This shaft sits in one cheek of a robot arm's elbow fork. Inward it carries the upper arm; outward, a plate that swings on the same axis. 150 a year.

Datum: the cheek's outer face, outward positive.

- Cheek: 46 mm thick, 80 mm bore, its face 172 mm across.
- Inward: a spherical roller bearing of 55 mm bore, from −60 to −91 mm, held by a KM11 nut and a washer with an 8 mm tab. The shaft does not turn in the cheek.
- Outward: a plate hub from 47 to 160 mm. It has two tapered bearings, 50 mm bore and 20 mm wide, each 13 mm inside a hub face. A seal runs on 60 mm at the inner face, and a KM10 nut with a 6 mm tab washer closes the outer end. A cap leaves room to 163 mm.
- Loads: about 27 kN at the inner bearing, 10 kN at the hub's middle.

One piece keeps both pivots on one axis, so I turn it from quenched and tempered 42CrMo4 bar. The bearing bores set the diameters, not strength: at the step to 50 mm, 10 kN × 43.5 mm on 12,270 mm³ is only 35 MPa.

A 148 mm flange seats on the cheek with six M12 screws on a 116 mm circle, their heads sunk. It is 42 mm thick and stops 5 mm short of the swinging hub. A 79.98 mm spigot centres it in the cheek.

Inward, a 64 mm collar gives the roller bearing its shoulder, and the 54.99 mm journal lets the arm's bearing slide on at assembly. Outward, 59.96 mm serves the seal, 50.02 mm grips the first tapered bearing, and 49.99 mm lets the second one slide, so that its nut can set the preload. Each end has a slot for its washer's tab.

CAD program (build123d, mm):

```python
"""Plate stub."""

import math
from collections import namedtuple
from build123d import *

LEAD_IN = 1
PLAY = 0.04
TIGHT = 0.02  # on the seat of a bearing ring
PILOT_PLAY, SLIDE = 0.02, 0.01  # off the spigot that centres the stub in its cheek; off a journal on which a bearing ring slides
CLEAR = {3: 3.4, 4: 4.5, 5: 5.5, 6: 6.6, 8: 9, 10: 11, 12: 13.5, 16: 17.5, 20: 22}
SINK = {6: 11, 8: 14, 12: 20, 16: 26}  # counterbores
Ring = namedtuple("Ring", "pcd count m start")  # a circle of screws
Pivot = namedtuple("Pivot", "bore od width cup inset shaft seal shoulder mouth nut washer")
PLATE_PIVOT = Pivot(50, 80, 20, 15.5, 13, 60, 8, 72, 84, (70, 11, 1.5), (74, 1.25, 6))  # 32010, KM10, MB10
ELBOW_PIVOT = Pivot(55, 100, 31, None, 10, 80, None, 90, 90, (75, 11, 2), (81, 1.5, 8))  # sealed 22211, KM11, MB11
ELBOW_COLLAR_D = 64
TAB_SLOT_DEPTH = 3.5
GAP = 4
STUB_D, STUB_T, STUB_SINK, STUB_RING = 148, 42, 13, Ring(116, 6, 12, 0)
ELBOW_IN = 112
ELBOW_OUT = 158
HUB_OUT = ELBOW_IN - GAP
PLATE_HUB = (-318, -205)
MAX = (Align.CENTER, Align.CENTER, Align.MAX)


def polar(r, angle):
    return r * math.cos(math.radians(angle)), r * math.sin(math.radians(angle))


def spots(ring):
    return [Pos(*polar(ring.pcd / 2, ring.start + 360 * k / ring.count)) for k in range(ring.count)]


def revolved(*points):
    """The solid that a half section of (r, z) corners sweeps about z; a third number rounds that corner."""
    with BuildPart() as solid:
        with BuildSketch(Plane.XZ) as half:
            Polygon(*[p[:2] for p in points], align=None)
            for r, z, radius in (p for p in points if len(p) > 2):
                fillet(half.vertices().sort_by_distance((r, z, 0))[0], radius)
        revolve(axis=Axis.Z)
    return solid.part


def stepped(start, *steps, edge=LEAD_IN):
    """A shaft along z from start, in steps of (diameter, up to z), with its outer edges chamfered."""
    points, sizes = [(0, start)], [0, *(d for d, _ in steps), 0]
    for k, (d, end) in enumerate(steps):
        points += [(d / 2 - edge, start), (d / 2, start + edge)] if edge and d > sizes[k] + 2 * edge else [(d / 2, start)]
        points += [(d / 2, end - edge), (d / 2 - edge, end)] if edge and d > sizes[k + 2] + 2 * edge else [(d / 2, end)]
        start = end
    return revolved(*points, (0, start))


def drilled(d, depth, sink=None):
    """A through hole below the face at z = 0; sink: a counterbore's diameter and depth."""
    Cylinder(d / 2, depth, align=MAX, mode=Mode.SUBTRACT)
    if sink:
        Cylinder(sink[0] / 2, sink[1], align=MAX, mode=Mode.SUBTRACT)


STUB_SHOULDER = ELBOW_OUT - HUB_OUT + ELBOW_PIVOT.inset
PLATE_STUB = (-ELBOW_OUT - PLATE_HUB[1] + PLATE_PIVOT.inset, -ELBOW_OUT - PLATE_HUB[0] + 1)  # shoulder, end
THREAD_L = 16  # under a lock nut
STUB_L = STUB_SHOULDER + ELBOW_PIVOT.width
PLATE_STUB_L = STUB_L + THREAD_L - 2


def flange_holes(ring, thickness, sink):
    with Locations((0, 0, thickness)), Locations(*spots(ring)):
        drilled(CLEAR[ring.m], thickness, (SINK[ring.m], sink))


def tab_slot(pivot, end):
    """The slot for a tab washer, on +x, in the thread that ends at z = end."""
    with BuildSketch(Plane.YZ.offset(pivot.bore / 2 - TAB_SLOT_DEPTH), mode=Mode.PRIVATE) as slot, Locations((0, end)):
        SlotCenterToCenter(2 * THREAD_L, pivot.washer[2] + 1, rotation=90)
    extrude(slot.sketch, TAB_SLOT_DEPTH + 1, mode=Mode.SUBTRACT)


def stub(length, shoulder, *outer):
    with BuildPart() as shaft:
        add(stepped(-length, (ELBOW_PIVOT.bore - SLIDE, -shoulder), (ELBOW_COLLAR_D, ELBOW_IN - ELBOW_OUT), (ELBOW_PIVOT.shaft - PILOT_PLAY, 0), (STUB_D, STUB_T), *outer))
        flange_holes(STUB_RING, STUB_T, STUB_SINK)
    return shaft.part


def journal(pivot, shoulder, end):
    """The steps of a stub under a seal and two cones, of which the outer one slides."""
    return (pivot.shaft - PLAY, shoulder), (pivot.bore + TIGHT, shoulder + pivot.width), (pivot.bore - SLIDE, end)


with BuildPart() as shaft:
    add(stub(PLATE_STUB_L, STUB_SHOULDER, *journal(PLATE_PIVOT, *PLATE_STUB)))
    tab_slot(ELBOW_PIVOT, -PLATE_STUB_L)
    tab_slot(PLATE_PIVOT, PLATE_STUB[1])

result = shaft.part
```
